Two of these posts hold a gauge's movement plates apart. The datum is the rear plate's inner face.

- The plates are 0.8 mm brass and 5 mm apart, with a 1.5 mm hole at each end of the post.
- The joints must be permanent and keep the plates parallel.
- Behind the rear plate and in front of the front plate, 0.8 mm is free.
- One post anchors a fine bronze hairspring, soldered round it 1.1 mm from the datum.
- The other stops a gear sector when the gauge is over-pressed. The sector is 0.6 mm thick, 3.2 mm from the datum. Its straight edge must come to rest 1.25 mm from the post's axis.
- Both posts should be the same piece, fitted either way up.
- Quantity: 100,000 a year.

The sector's edge must stop 1.25 mm from the axis, so the post is 2.5 mm across. The other post takes the same size, and the spring's hook is formed to it.

The length between shoulders is 5 mm, which sets the gap between the plates. A 1.5 mm tenon at each end passes through the plate and is staked over to a head 2.1 mm across and 0.3 mm high, well inside the 0.8 mm that is free. The shoulders are 0.5 mm wide all round and keep the plates square. Both ends are alike, so the post can't be fitted wrongly.

Brass C260 flows without cracking when it is staked, and takes solder. At 100,000 a year the posts are cold headed from wire, which wastes almost nothing. The plain steps, with no undercut, suit the dies. The program draws the post as staked, and its heads would not enter the holes, so it must not be headed to that shape. Head each tenon plain, 1.45 mm across and 1.5 mm long, which makes the post 8 mm long in all. That is enough brass to fill the 1.5 mm hole and form the head.

The part in OpenSCAD (millimetres):

```openscad
// Pillar, drawn as staked in both plates. The rear plate's inner face is at z = 0.

$fn = 96;

STAKE_H = 0.3;
STAKE_RIM = 0.3;
PLATE_T = 0.8;
PLATE_GAP = 5;
PILLAR_D = 2.5;
PILLAR_HOLE = 1.5;

// Total length of the first n steps.
function rise(steps, n) = n == 0 ? 0 : rise(steps, n - 1) + steps[n - 1][1];

// A round piece from [diameter, length] steps, rising from z.
module stepped(z, steps) {
    translate([0, 0, z])
        rotate_extrude()
            polygon([
                [0, 0],
                for (i = [0 : len(steps) - 1], n = [i, i + 1])
                    [steps[i][0] / 2, rise(steps, n)],
                [0, rise(steps, len(steps))]
            ]);
}

head = [PILLAR_HOLE + 2 * STAKE_RIM, STAKE_H];
tenon = [PILLAR_HOLE, PLATE_T];

stepped(-PLATE_T - STAKE_H, [head, tenon, [PILLAR_D, PLATE_GAP], tenon, head]);
```
